With the hood open, a technician works beside a flash lamp whose terminals see 18 kV pulses. Keep hands off one terminal and its lead, while letting him see them.

Datum: on top of the insulating base, under the lamp's axis; x across, y along the lamp from the chamber's middle.
- Live parts lie between x -5 and 24, y 120 and 176, and reach 45 mm up.
- A 12 mm glass sleeve runs lengthwise through the space at x -18, 29 mm up. The lead leaves at the far end.
- Two insulating posts, 58 mm tall with M4 threads, stand at x -31, y 123 and 159.
- Free length: from y 94 to 190. The base lies between x -41 and 23 and ends at y 168; the metal deck is 16 mm lower. On the deck, the bed's side wall stands at x 39 and rises 4 mm above the base's top, and a mirror mount's foot, 9 mm high, fills x -43 to 7 from y 174.
- Opening the hood cuts the supply and drains its capacitors from 500 to 60 V in 3 s; this guard is the second safeguard.
- It comes off for a lamp change. Flame-retardant, non-conducting. 400 a year.

The guard must insulate, resist flame and be clear, which leads to flame-retardant polycarbonate. A moulded cover would need a tool; a 2 mm sheet, routed to shape and bent hot over a form, needs none. A laser would char the edges.

It is a tunnel: a roof and two sides, open at both ends, because sleeve, lamp and lead all run lengthwise. It measures 74 mm across and 90 mm along, within the 96 mm that is free. The bends have a 4 mm inner radius, twice the sheet, to avoid crazing.

The roof rests on the 58 mm posts, 13 mm above the highest live part. The sides stop 2 mm above the base's top and at most 6 mm outside its edge, which keeps fingers out. Past the base's end they hang 18 mm above the deck, but there the bed's wall is 8 mm from one side and the mount's foot 9 mm below the other, too little for a finger. The open far end still lets a finger reach the lug; there only the cut supply protects, and only once the capacitors have drained, 3 s after the hood opens. That misses the need: a flap must be bent down from the roof at this end, to 8 mm above foot and deck, and notched from below for sleeve and lead. The guard still lifts straight off, and the same blank bent the other way serves the lamp's other end.

Both 4.5 mm holes are on the side away from the terminal. Two screws free the guard, and no tool comes near the live parts.

CAD program (CadQuery, mm):

```python
"""Terminal guard. A tunnel over a lamp terminal and the end of its lead; the underside of its roof is z = 0.
The origin is the middle of the roof: x -6, y 141 and 58 mm up from the brief's datum."""

import cadquery as cq

CLEAR = {3: 3.4, 4: 4.5, 5: 5.5, 6: 6.6, 8: 9, 10: 11, 12: 13.5}
GUARD_SIZE = (74, 90, 58)
GUARD_T = 2
GUARD_POSTS = (-25, (-18, 18))

w, d, h = GUARD_SIZE
post_x, post_ys = GUARD_POSTS
floor = cq.Workplane("XY", origin=(0, 0, GUARD_T - h))

tunnel = (
    floor.box(w - 2 * GUARD_T, d, h - GUARD_T, centered=(True, True, False))
    .edges("|Y and >Z")
    .fillet(2 * GUARD_T)
)

result = (
    floor.box(w, d, h, centered=(True, True, False))
    .edges("|Y and >Z")
    .fillet(3 * GUARD_T)
    .cut(tunnel)
    .faces(">Z")
    .workplane(origin=(0, 0, 0))
    .pushPoints([(post_x, y) for y in post_ys])
    .hole(CLEAR[4], GUARD_T)
)
```
